The left upright of a serving robot is a steel tube that needs a wipeable cover on the side facing the trays, from the base top to a joint 845 mm up. Heights run along the upright, from its datum at floor level. The upright leans 9° to the rear; the base top is level there, 237 mm above the floor. The tube's face is 30 mm wide and steps 14 mm outward around 382 mm. Six 12 mm bushes stand 6.5 mm proud of it at 253.5, 280.5, 462, 489, 714 and 741 mm; plates are screwed to their faces and must not touch the cover. M3 threads are available 21 mm either side of centre at 350 mm, on a steel strip 3 mm proud of the tube, and on centre at 814 mm in the tube itself. An outer cover, 88 mm deep fore and aft, closes the other side, with its inner face 18 mm outward of the tube's face, and is screwed on through this one at 423 and 832 mm, 21 mm either side. Slots for hooks are needed on centre at 563, 627, 694 and 798 mm. Two-part tools; 1,500 a year.

The bushes leave 6.5 mm in front of the tube. I put the cover's face at 6 mm, so the plates clear it by 0.5 mm. With a 3 mm wall it also lies directly on the strip at 350 mm.

It is a long shell moulded in ABS, in a tool that opens sideways, toward the trays. The flat face lies between two bevels, each of which runs about 22 mm outward, away from the trays, while it spreads 10 mm fore or aft. They leave the mould freely and give cloths no sharp edge to catch on. The face follows the tube's 14 mm step.

All holes run in the opening direction, so none needs a moving core. They are 14 mm around the bushes, for 1 mm of clearance, and 3.8 mm for the screws. At 814 mm there is no strip, so an 8 mm boss reaches back to the tube and keeps the screw from bending the wall. Four 22 x 4 mm slots also pass through the face.

The part in build123d (millimetres):

```python
"""Left inner cover."""

import math
from functools import cache
from build123d import *

WALL = 3  # wall of the moulded covers
SEAM = 0.3
RIM_Z = 237
LEAN = 9
HALF_DEPTH = 44
BEVEL = 10
NARROW, WIDE, THICK, ARCH_TOP = 213, 227, 27, 1071
LOW_STEP, HIGH_STEP, STEP_HALF = 382, 898, 14
ARCH_SEAM = 845
COVER_HOLE = 3.8
OUTER_LINE = [(NARROW, 100), (NARROW, LOW_STEP - STEP_HALF, 15), (WIDE, LOW_STEP + STEP_HALF, 20), (WIDE, ARCH_SEAM - 2), (WIDE - 0.5, HIGH_STEP - STEP_HALF, 20),
              (NARROW, HIGH_STEP + STEP_HALF, 15), (210, 1017, 25), (121, ARCH_TOP, 15)]
INNER_LINE = [(NARROW - THICK, 100), (NARROW - THICK, LOW_STEP - 10, 15), (WIDE - THICK, LOW_STEP + 18, 15), (WIDE - THICK, HIGH_STEP - 18, 15),
              (NARROW - THICK, HIGH_STEP + 10, 24), (NARROW - THICK, 998, 16), (105, 1006, 20), (67, 993, 40)]
STRIP_Z = (350, 859, 929, 948)
STRIP_FAR = 21
STRIP_T = 3
BOSS_Z, TUBE_SCREW_Z = (423, 832), 814
HOOK_SLOTS = (563, 627, 694, 798)
TUBE_W = 15
TRAY_Z = (292, 498, 747)  # undersides
FRAME_DROP = (15, 42)
BUSH_Z = [(z - FRAME_DROP[0]) / math.cos(math.radians(LEAN)) + FRAME_DROP[0] - drop for z in TRAY_Z for drop in FRAME_DROP]
BUSH_D = 12
SIDES = (-1, 1)
LEFT = (-1, 0, 0)


def tan(degrees):
    return math.tan(math.radians(degrees))


def both(half):
    """The corners of a right half, followed by their mirror images."""
    return [*half, *[(-p[0], *p[1:]) for p in reversed(half) if p[0]]]


def outline(corners, inset=0):
    """The face within anticlockwise corners (u, v, radius), moved in by inset."""
    points, marks = [Vector(*c[:2]) for c in corners], []
    for k, corner in enumerate(corners):
        come, go = (points[k] - points[k - 1]).normalized(), (points[(k + 1) % len(points)] - points[k]).normalized()
        turn = math.atan2(come.cross(go).Z, come.dot(go))
        inward = Vector(0, 0, 1).cross(come + go).normalized()
        tip = points[k] + inward * (inset / math.cos(turn / 2))
        if len(corner) < 3 or not corner[2]:
            marks.append([tip])
            continue
        radius = max(corner[2] - inset * math.copysign(1, turn), 0.5)
        run, rise = radius * abs(math.tan(turn / 2)), math.copysign(radius / math.cos(turn / 2) - radius, turn)
        marks.append([tip - come * run, tip + inward * rise, tip + go * run])
    edges = []
    for last, mark in zip(marks[-1:] + marks, marks):
        if (mark[0] - last[-1]).length > 1e-6:
            edges.append(Edge.make_line(last[-1], mark[0]))
        if len(mark) == 3:
            edges.append(Edge.make_three_point_arc(*mark))
    return Face(Wire(edges))


def prism(plane, corners, start, end, inset=0):
    return Solid.extrude(plane.offset(start) * outline(corners, inset), plane.z_dir * (end - start))


def lofted(plane, rows):
    """A solid through rows (height over the plane, corners, inset)."""
    return Solid.make_loft([plane.offset(h) * outline(corners, inset).outer_wire() for h, corners, inset in rows], ruled=True)


def peg(at, along, d, length, draft=0):
    """A round pin of diameter d at its start, which widens by its draft."""
    plane = Plane(origin=at, z_dir=along)
    return Solid.make_cone(d / 2, d / 2 + length * tan(draft), length, plane) if draft else Solid.make_cylinder(d / 2, length, plane)


def cut(*solids):
    add(list(solids), mode=Mode.SUBTRACT)


def keep(solid):
    add(solid, mode=Mode.INTERSECT)


def holes(points, d, plane=Plane.XY, reach=500):
    cut(*[peg(plane.from_local_coords((*p, -reach)), plane.z_dir, d, 2 * reach) for p in points])


@cache
def arch_outer(d):
    return prism(Plane.XZ, both(OUTER_LINE), -150, 150, d)


@cache
def inner_skin(d):
    """The black side of the right upright: a flat inner face between two bevels."""
    line = [(420, 100), (420, 900), (WIDE - THICK, 900), *INNER_LINE[2::-1]]
    run = (THICK - WALL - 2) / BEVEL
    flat = HALF_DEPTH - BEVEL - d * (math.hypot(1, run) - 1) / run
    edge = HALF_DEPTH - d
    rows = [(flat, line, d), (edge, line, d + (edge - flat) * run), (edge + 1, line, d + 70)]
    return lofted(Plane.XZ, [(-h, c, i) for h, c, i in rows[::-1]] + rows)


def make_right_inner_cover():
    with BuildPart() as cover:
        add(inner_skin(0))
        cut(inner_skin(WALL))
        keep(arch_outer(WALL + SEAM))
        foot = lambda y: (y, (RIM_Z + SEAM) / math.cos(math.radians(LEAN)) - y * tan(LEAN))
        keep(prism(Plane.YZ, [foot(-60), foot(60), (60, ARCH_SEAM - SEAM), (-60, ARCH_SEAM - SEAM)], 100, 300))
        holes([(0, z) for z in BUSH_Z], BUSH_D + 2, Plane.YZ)
        holes([(s * STRIP_FAR, z) for s in SIDES for z in (STRIP_Z[0], *BOSS_Z)], COVER_HOLE, Plane.YZ)
        seat = (tube_face(TUBE_SCREW_Z), 0, TUBE_SCREW_Z)
        add(peg(seat, LEFT, 8, STRIP_T + 1, 1))
        cut(peg(seat, LEFT, COVER_HOLE, 8, -1))
        with BuildSketch(Plane.YZ):
            with Locations([(0, z) for z in HOOK_SLOTS]):
                SlotOverall(22, 4)
        extrude(amount=300, mode=Mode.SUBTRACT)
    return cover.part


TUBE_X = (NARROW - THICK / 2, WIDE - THICK / 2)


def tube_face(z):
    """The inner face of the right tube at that height."""
    return TUBE_X[LOW_STEP < z < HIGH_STEP] - TUBE_W / 2


right = make_right_inner_cover()
with BuildPart() as cover:
    mirror(right, Plane.YZ)

result = cover.part
```
